Around the O-ring of a clamped vacuum joint goes a ring that keeps the rubber in place, in handling and in use. Take the joint's axis and the mid-plane between the flanges as datums.

The O-ring has a 5.33 mm cord and is 84.9 mm across outside, centred on the mid-plane. It sits on a web 75.5 mm across, in a hollow that takes 1.4 mm² of its section. The flanges close to 3.9 mm apart and should stop on your part too, since claws pull at their 95 mm rims. The squeezed cord keeps its section of 21.8 mm² and must find room.

The clamps clear 96 mm. The line can reach 0.5 bar over atmosphere, and 150 °C. Your part stays in the outside air. Its share of the mass is 25 g, and we build 1,500 a year.

The ring has to grip the free O-ring yet make room for the squeezed one, so I split it. Turned to 93.5 mm outside and 83 mm inside, it springs lightly onto the rubber. With the joint closed it opens to about 95 mm, where the cord fills 94% of the space. At its turned size the rubber would not fit.

A 60° vee, 3.3 mm wide and 2 mm deep, holds the cord between its lips and takes the spread rubber. Its 1 mm flat floor suits a grooving tool. The faces are 3.9 mm apart, so the flanges stop on them near the claws.

Aluminium 6061-T6 keeps it to 12 g; steel would weigh 35 g. Spreading it 2 mm over the O-ring stresses it to about 150 MPa, inside its yield. It is turned from tube, then slit on the mill. The 7 mm gap passes an ordinary cutter. The outer edges have 0.4 mm chamfers.

CAD program (build123d, mm):

```python
"""Outer ring."""

from math import radians, tan
from build123d import *

WEB_T = 3.9  # ISO 1609: the metal stop between the flanges
OUTER_D, OUTER_BORE = 93.5, 83  # as turned: the O-ring springs it about 0.5 open, so that it grips
OUTER_EDGE = 0.4
OUTER_GAP = 7  # the split lets the ring open to about 95 across when the rubber is squeezed
VEE_W, VEE_ANGLE = 3.3, 60  # its lips hold the O-ring, its depth takes the squeezed rubber
VEE_FLOOR = 1  # flat left by the grooving tool
VEE_D = OUTER_BORE + (VEE_W - VEE_FLOOR) / tan(radians(VEE_ANGLE / 2))

bore, rim, face, lip = OUTER_BORE / 2, OUTER_D / 2, WEB_T / 2, VEE_W / 2
root, floor = VEE_D / 2, VEE_FLOOR / 2
with BuildPart() as ring:
    with BuildSketch(Plane.XZ) as section:
        Polygon((bore, -face), (rim, -face), (rim, face), (bore, face),
                (bore, lip), (root, floor), (root, -floor), (bore, -lip), align=None)
        chamfer(section.vertices().group_by(Axis.X)[-1], OUTER_EDGE)
    revolve(axis=Axis.Z)
    with Locations((rim, 0)):
        Box(rim, OUTER_GAP, WEB_T, mode=Mode.SUBTRACT)

result = ring.part
```
